Please draw a spacer for the nose of a floor jack. It keeps the lower edges of the two side plates from closing in on each other if the jack is knocked.

The plates' inner faces are 120 mm apart. Each plate is 5 mm thick and has a 7 mm hole for the spacer. Other shafts already clamp the plates together, so this piece need not pull them inward. With the jack lowered, the lift arm's bottom edge is 5.5 mm above the holes' axis, and the floor is 19 mm below it. The piece has no share in carrying the lifted load. If a car is left on the fully lowered jack, the arm may sag onto it and bow it, which does no harm. Nothing should stand out beyond the plates. It will see wet floors and road salt. We build 50,000 jacks a year, with one in each.

Only a light push between the plates has to be carried, so plain cold-heading steel, C10C, is enough. The body is 9 mm in diameter, which leaves 1 mm under the lowered arm.

Both ends are reduced to 6.8 mm to enter the 7 mm holes. The shoulders this leaves are 1.1 mm wide and stand 120 mm apart, against the plates' inner faces. Since other shafts clamp the plates, the shoulders also trap the rod, and it needs no thread, nut or weld.

The ends finish level with the plates' outer faces and are chamfered, which helps them find the holes at assembly. At 50,000 a year the rod is cut from wire and both ends are extruded in one blow, with no turning. Zinc plating protects it.

The part in CadQuery (millimetres):

```python
"""Nose rod."""

import cadquery as cq

PLAY = 0.2
HALF = 60  # to a plate's inner face
PLATE_T = 5
OUTSIDE = HALF + PLATE_T
NOSE_END_D = 7
NOSE_D = 9


def both_ends(half):
    """The profile of a pin that is alike at both ends."""
    return [(r, -z) for r, z in reversed(half)] + half


NOSE_PROFILE = both_ends([
    (NOSE_D / 2, HALF),
    ((NOSE_END_D - PLAY) / 2, HALF),
    ((NOSE_END_D - PLAY) / 2, OUTSIDE - 1),
    (NOSE_END_D / 2 - 1.1, OUTSIDE),
    (0, OUTSIDE),
])

result = (
    cq.Workplane("XZ")
    .polyline(NOSE_PROFILE)
    .close()
    .revolve(360, (0, 0, 0), (0, 1, 0))
)
```
